A curtain robot hangs by two wire hooks, each rising out of a pocket in its housing. This part forms the pocket's walls and floor.

Datum: the hook's axis at floor level; x outward along the track, y across, z up.
- Hook: 3 mm wire, with a loop 13 mm wide standing across the track. It moves up and down, and the loop must be able to sink through the floor. It pushes along x with up to 45 N.
- Housing: two halves meeting at y 0. Outside faces at x 10, z 25 and y ±25, side corner R22, edges R7 running into R28, wall 1.8. Its opening starts at x -9.5, is 21 wide with R5 lower corners, and is open above and outward.
- Ribs inside leave y ±12.25. Grooves at x -3.65 to -1.95 run up to z 11; a ledge lies at z -1.4.
- Visible from the side; 200,000 a year.

The housing's seam runs right through the pocket, so a single piece across it gives the hook an unbroken edge to push on. ABS, injection moulded, matches the housing, and the gate goes on the hidden underside.

The slot in the floor is 3.4 mm wide, 0.2 mm clear of the wire on each side, and 15 mm long, so the 13 mm loop sinks through with at least 1 mm at each end. On the 1.4 mm floor, the round wire meets the slot's straight side in a line, where 45 N gives a peak of about 130 MPa, well over the 45 MPa or so at which ABS yields. The wire therefore beds in until it bears about 0.7 mm wide: 45 N over 0.7 x 1.4 mm is 46 MPa. That dent is only 0.04 mm deep and does no harm.

Flanges 1.45 mm thick reach to y ±14 and are trapped in the grooves when the halves close, so no screw or glue is needed. The walls are 1.6 mm thick at the foot. Their upper edges follow the inside of the housing's skin 0.1 mm below it, and the lower corners take its R5. Left square outside, these corners would be about 3.5 mm thick, twice the walls, and would show sink marks in the pocket. The outer lower edges are therefore rounded to R6.5, which leaves about 1.5 mm. Only where the flanges join the walls and cross the rounds is it more, up to 1.9 mm, and a faint line may show there. Along the sides, the mould parts at the top of the rounds, so the flanges' draft runs upward above that height and downward below it. At both ends the parting line drops along the rounds to the floor, from where the end wall's draft runs upward.

The model, in build123d:

```python
"""Pocket liner. Walls and floor of a hook's pocket. The slot in its floor takes the curtain's pull from the hook.

Drawn where it stands in the housing: the datum, the hook's axis at floor level, lies at x 40, y 0, z 75.
"""

import math
from build123d import *

DRAFT = 0.5
FULL_DRAFT = 1
WIDTH, DEPTH, HEIGHT, CORNER = 100, 50, 100, 22
EDGE_R, EDGE_TURN, CROWN_R = 7, 56, 28  # the face turns into the side in two arcs
WALL = 1.8
POCKET_X, POCKET_Y, POCKET_Z, POCKET_R = 30.5, 10.5, 75, 5
HOOK_X = 40
HOOK_WIRE = 3
RAIL_X = 36.6
RAIL_T = 1.3
LINER_WALL, LINER_RAIL_Y, LINER_RAIL_TOP, LINER_SLOT = 1.6, 14, 86, 15
LINER_Z = POCKET_Z - 1.4
LINER_EDGE_R = 6.5  # on the outer lower edges, so that the corners stay as thin as the walls
LOW = Align.MIN
HIGH = Align.MAX


def strip(x0, x1, y0, y1, mode=Mode.ADD):
    """A rectangle in the open sketch, by its sides."""
    with Locations(((x0 + x1) / 2, (y0 + y1) / 2)):
        Rectangle(abs(x1 - x0), abs(y1 - y0), mode=mode)


def pillow(inset):
    """The front half of the body, that far under its skin."""
    crown_turn = 90 - FULL_DRAFT - EDGE_TURN
    sin_edge, cos_edge = math.sin(math.radians(EDGE_TURN)), math.cos(math.radians(EDGE_TURN))
    sin_draft, cos_draft = math.sin(math.radians(FULL_DRAFT)), math.cos(math.radians(FULL_DRAFT))
    straight = DEPTH / 2 - EDGE_R * (1 - cos_edge) - CROWN_R * (cos_edge - sin_draft)
    flat = WIDTH / 2 - EDGE_R * sin_edge - CROWN_R * (cos_draft - sin_edge) - straight * sin_draft / cos_draft
    centre_x, centre_z, face = WIDTH / 2 - CORNER, HEIGHT - CORNER, inset - DEPTH / 2
    with BuildPart() as body:
        with BuildSketch(Plane.XY.offset(centre_z)) as section:
            with BuildLine():
                front = Line((centre_x, face), (flat, face))
                edge = JernArc(front @ 1, front % 1, EDGE_R - inset, EDGE_TURN)
                crown = JernArc(edge @ 1, edge % 1, CROWN_R - inset, crown_turn)
                Polyline(crown @ 1, (WIDTH / 2 - inset, 0), (centre_x, 0), front @ 0)
            make_face()
        revolve(axis=Axis((centre_x, 0, centre_z), (0, -1, 0)), revolution_arc=90)
        extrude(section.sketch, centre_z - HEIGHT / 2, dir=(0, 0, -1))
        extrude(body.faces().filter_by(Axis.X).sort_by(Axis.X)[0], centre_x, dir=(-1, 0, 0))
        with Locations((0, 0, HEIGHT / 2)):
            Box(centre_x, -face, centre_z - HEIGHT / 2, align=(LOW, HIGH, LOW))
        mirror(about=Plane.YZ)
        mirror(about=Plane.XY.offset(HEIGHT / 2))
    return body.part


with BuildPart() as pocket:
    with BuildSketch(Plane.XY.offset(POCKET_Z)):
        strip(POCKET_X, WIDTH, 0.1 - POCKET_Y, POCKET_Y - 0.1)
    extrude(amount=HEIGHT - POCKET_Z, taper=-DRAFT)
    fillet(pocket.faces().sort_by(Axis.Z)[0].edges().filter_by(Axis.X), POCKET_R)
with BuildPart() as liner:
    with BuildSketch(Plane.XY.offset(LINER_Z)):
        strip(POCKET_X - LINER_WALL, WIDTH / 2 - WALL - 0.3, -POCKET_Y - LINER_WALL, POCKET_Y + LINER_WALL)
    extrude(amount=HEIGHT - LINER_Z, taper=DRAFT)
    fillet(liner.faces().sort_by(Axis.Z)[0].edges().filter_by(Axis.X), LINER_EDGE_R)
    for end in (LINER_RAIL_TOP, LINER_Z):  # flanges, with draft both ways from the top of the rounds, where the mould parts
        with BuildSketch(Plane.XY.offset(LINER_Z + LINER_EDGE_R)):
            strip(RAIL_X - 0.05, RAIL_X + RAIL_T + 0.1, -LINER_RAIL_Y, LINER_RAIL_Y)
        extrude(amount=end - LINER_Z - LINER_EDGE_R, taper=DRAFT)
    under_skin = pillow(WALL + 0.1)
    add(under_skin + mirror(under_skin, Plane.XZ, mode=Mode.PRIVATE), mode=Mode.INTERSECT)
    add(pocket.part, mode=Mode.SUBTRACT)
    with BuildSketch(Plane.XY.offset(LINER_Z)):
        with Locations((HOOK_X, 0)):
            SlotOverall(LINER_SLOT, HOOK_WIRE + 0.4, rotation=90)
    extrude(amount=POCKET_Z + POCKET_R - LINER_Z, taper=-FULL_DRAFT, mode=Mode.SUBTRACT)

result = liner.part
```
